Each leg strut of a 75 kg drone ends on a skid. This fitting joins the two.

- Skid: level carbon tube, 20 mm outside, 1.5 mm wall, running straight through.
- Strut: carbon tube, 20 mm outside, 2 mm wall, square to the skid, axes crossing. It leans 22° inboard from upright. Its end is 12 mm from the skid's axis.
- Neither tube may be drilled. Either may be 0.1 mm under size.
- The floor is 16 mm below the skid's axis.
- A drifting touchdown gives 120 N of pull along the strut, 90 N along the skid and 50 N m of bending where the strut enters.
- Each tube must be replaceable without loosening the other's grip.
- Mud, rain, -20 to 60 °C.
- 400 a year.

Two tubes that must be freed separately call for two clamps in one body. I mill it from 6061.

The saddle grips 44 mm of skid and the stem 36 mm of strut, both bored 20.05 mm in walls of about 2.5 mm. Each has its own 1.5 mm slit on the outboard side. Two M3 screws from below close the saddle, and a third closes the stem at its mouth. A waist between the lugs lets them move separately.

The stem's slit ends about 1 mm above the bore's floor, so that the stem can close on a thin strut along most of its length. A 63 mm saw can't cut it: to reach the floor, its centre would stop 7.5 mm from the tip of the stem's lug, and its 16 mm arbor alone needs 8 mm. So the slit is drawn for a 100 mm saw on a 22 mm arbor with 34 mm collars, whose centre stops 41 mm outboard of the strut's axis and 52.5 mm up the strut from the skid's axis. The collars clear the stem's lug by 2.5 mm. The saw's rim clears the saddle's lug by only 0.2 mm, so its stop is set from its measured diameter. About 2 mm of metal separates the bores.

The saddle's round underside is 12.5 mm from the skid's axis and stays 3.5 mm off the floor. With clamping and the 50 N m together, I estimate 215 MPa in the stem. That is near enough to 6061's yield to need a test.

CAD program (OpenSCAD, mm):

```openscad
// Skid tee. The origin is where the tubes' axes cross; Z runs up the strut, which leans 22 degrees when fitted, X outboard and Y along the skid.

$fn = 96;
eps = 0.01;

LEG_D = 20;
CLAMP_PLAY = 0.05;
LEAD_IN = 0.5;
CLEAR_3 = 3.4;
SLIT = 1.5;
SAW_R = 50;
LUG_TIP = 1;
FITTING_D = 25;
SOCKET_WEB = 12;
SOCKET_BLEND = 8.2;
TEE_L = 44;
TEE_TOP = 19;
TEE_STEM = 48;
TEE_FLOOR = 12;
TEE_LUG = 22;
TEE_PINCH = [18, 15];  // saddle and stem each have their own slit, lug and screws, tightened to 0.6 N m, so that each closes on its own tube
TEE_SAW = [41, 52.5];  // where the saw's centre stops: the stem's slit runs nearly to the bore's floor, and the saw's collars clear the stem's lug

// A ring's outside with a lug of (reach, width) along X, blended in.
module lugged_ring(d, reach, width, blend) {
    offset(r = -blend) offset(delta = blend) {
        circle(d = d);
        hull() {
            translate([0, -width / 2]) square([reach - LUG_TIP, width]);
            for (side = [1, -1])
                translate([reach - LUG_TIP, side * (width / 2 - LUG_TIP)]) circle(LUG_TIP);
        }
    }
}

// The hole of an M3 pinch screw, down from z = 0 where its head bears: clear as far as the slit, tapped beyond.
module pinch(width, length) {
    translate([0, 0, -width / 2]) cylinder(h = width / 2 + eps, d = CLEAR_3);
    translate([0, 0, -length]) cylinder(h = length + eps, d = 3);
}

// A flat-bottomed bore down from z = 0, with its lead-in.
module bore(d, depth, lead_in = LEAD_IN) {
    translate([0, 0, -depth]) cylinder(h = depth + eps, d = d);
    translate([0, 0, -2 * lead_in])
        cylinder(h = 2 * lead_in + eps, r1 = d / 2 - lead_in, r2 = d / 2 + lead_in + eps);
}

module tee_ring() {
    lugged_ring(FITTING_D, TEE_LUG, SOCKET_WEB, SOCKET_BLEND);
}

// Seen along the skid: the saddle and the stem, with a waist between their lugs.
module tee_outline() {
    r = FITTING_D / 2;
    difference() {
        union() {
            tee_ring();
            translate([-r, 0]) square([r + TEE_LUG, TEE_STEM]);
        }
        translate([r, SOCKET_WEB / 2])
            offset(r = SOCKET_BLEND) offset(delta = -SOCKET_BLEND)
                square([TEE_LUG, TEE_STEM - SOCKET_WEB - SOCKET_WEB / 2]);
    }
}

module tee() {
    difference() {
        rotate([90, 0, 0]) linear_extrude(TEE_L, center = true) tee_outline();

        // above the saddle only the stem's ring and lug remain
        translate([0, 0, TEE_TOP]) linear_extrude(TEE_STEM) difference() {
            circle(TEE_L);
            tee_ring();
        }

        // bores for the strut and the skid
        translate([0, 0, TEE_STEM]) bore(LEG_D + CLAMP_PLAY, TEE_STEM - TEE_FLOOR);
        translate([0, TEE_L / 2, 0]) rotate([-90, 0, 0]) bore(LEG_D + CLAMP_PLAY, TEE_L + eps);

        // pinch screws of the saddle and the stem
        for (side = [1, -1])
            translate([TEE_PINCH[0], side * TEE_PINCH[1], -SOCKET_WEB / 2])
                rotate([180, 0, 0]) pinch(SOCKET_WEB, SOCKET_WEB + 2);
        translate([TEE_PINCH[0], SOCKET_WEB / 2, TEE_STEM - SOCKET_WEB / 2])
            rotate([-90, 0, 0]) pinch(SOCKET_WEB, SOCKET_WEB + 2);

        // the saddle's slit
        translate([0, -TEE_L / 2 - eps, -SLIT / 2])
            cube([TEE_LUG + eps, TEE_L + 2 * eps, SLIT]);

        // the stem's slit, as the saw leaves it
        translate([TEE_SAW[0], 0, TEE_SAW[1]]) rotate([90, 0, 0])
            cylinder(h = SLIT, r = SAW_R, center = true, $fn = 360);
    }
}

tee();
```
